The brush roller of a cleaning robot is turned, and carried at one end, by the gear to be designed here. Measured outward along the axis from the roller's end face: the roller has a square socket of 6.16 mm, 4.8 deep, that narrows by 1 degree a side; a felt ring with a 9.4 mm bore, glued to the roller, lies from 0 to 1.5 mm; a nylon plate with a 9.15 mm bore lies from 1.6 to 4.6 mm; a bronze idler of 18 teeth, module 0.6, profile shift -0.3, lies from 5.1 to 9.1 mm at a centre distance of 13.8 mm; and a cover has a 4.15 mm bore from 9.5 to 13.7 mm. It runs at 1,200 rpm with 0.06 N m, 0.2 N m at a stall, among dust and hair, and the roller must pull off by hand. Yearly need: 200,000.

Gear, bearing journal and coupling lie on one axis, so I mould them as one piece. Acetal runs dry in the nylon plate and against bronze.

The centre distance gives 28 teeth of module 0.6, shifted by +0.3 to suit the idler. At a stall the tooth force is 0.2 / 0.0084 = 24 N, which a face of 4 mm carries.

Inboard is a 9 mm journal with 0.6 degrees of draft, which leaves 0.16 to 0.22 mm of play in the plate. Outboard, a 4 mm stub runs in the cover, so the gear is held on both sides of its teeth and hardly tilts.

The journal ends in a 5.8 mm square that reaches 4 mm into the roller. It has over 0.3 mm of play, so the roller slips on and off by hand. At 0.2 N m the square sees about 6 MPa in torsion.

A blind bore of 3.4 mm runs up from the square's end. It keeps the thick journal from sinking as it cools.

CAD program (FreeCAD, mm):

```python
"""Drive gear. Its journal passes through the nylon plate and ends in the square that turns the roller.
z runs outward, and z = 0 lies 3 mm outward of the roller's end face."""

import FreeCAD as App
import Part
from FreeCAD import Vector
from math import acos, cos, degrees, dist, pi, radians, sin, tan

DRAFT = 0.6
MODULE = 0.6
SHIFT = 0.3
DRIVE_TEETH = 28


def polar(r, angle, about=(0, 0)):
    return about[0] + r * cos(radians(angle)), about[1] + r * sin(radians(angle))


def outline(*steps, z=0):
    """A closed outline: a point is reached by a line, a list [through, to] by an arc."""
    edges = []
    here = steps[0]
    for step in (*steps[1:], steps[0]):
        if isinstance(step, list):
            through, to = step
            edges.append(Part.Arc(Vector(*here, z), Vector(*through, z), Vector(*to, z)).toShape())
            here = to
        elif dist(here, step) > 1e-6:
            edges.append(Part.LineSegment(Vector(*here, z), Vector(*step, z)).toShape())
            here = step
    return Part.Wire(edges)


def square(size, r, z):
    """A square outline with rounded corners."""
    h = size / 2
    c = h - r
    return outline(
        (-c, -h),
        (c, -h), [polar(r, -45, (c, -c)), (h, -c)],
        (h, c), [polar(r, 45, (c, c)), (c, h)],
        (-c, h), [polar(r, 135, (-c, c)), (-h, c)],
        (-h, -c), [polar(r, 225, (-c, -c)), (-c, -h)],
        z=z)


def gear_outline(teeth, shift, module=MODULE, z=0):
    """Involute teeth of 20 degrees, thinned for the backlash of moulded gears."""
    pitch = module * teeth / 2
    base, root, tip = pitch * cos(radians(20)), pitch - module * (1.25 - shift), pitch + module * (1 + shift)

    def involute(r):
        a = acos(min(base / r, 1))
        return tan(a) - a

    def half(r):
        return degrees((pi / 2 + 2 * shift * tan(radians(20)) - 0.12) / teeth + involute(pitch) - involute(r))

    middle, steps = (root + tip) / 2, []
    for k in range(teeth):
        a = k * 360 / teeth
        steps += [polar(root, a - half(root)), [polar(middle, a - half(middle)), polar(tip, a - half(tip))],
                  polar(tip, a + half(tip)), [polar(middle, a + half(middle)), polar(root, a + half(root))]]
    return outline(*steps, z=z)


def narrowing(z0, z1):
    """What the draft takes off each side between z0 and z1."""
    return abs(z1 - z0) * tan(radians(DRAFT))


def drafted_disc(d, z0, z1):
    """A round from z0 to z1, and narrowing on the way by the draft."""
    return Part.makeCone(d / 2, d / 2 - narrowing(z0, z1), abs(z1 - z0), Vector(0, 0, z0), Vector(0, 0, z1 - z0))


teeth = Part.Face(gear_outline(DRIVE_TEETH, SHIFT, z=2)).extrude(Vector(0, 0, 4))
journal = drafted_disc(9, 2, -2.6)

inset = narrowing(-2.6, -7)
drive = Part.makeLoft([square(5.8 - 2 * inset, 0.8 - inset, -7), square(5.8, 0.8, -2.6)], True, True)

boss = Part.makeCylinder(2, 4, Vector(0, 0, 6))
bore = drafted_disc(3.4, -7, 3.5)

gear = teeth.multiFuse([journal, drive, boss]).removeSplitter()
result = gear.cut(bore).removeSplitter()
Part.show(result)
```
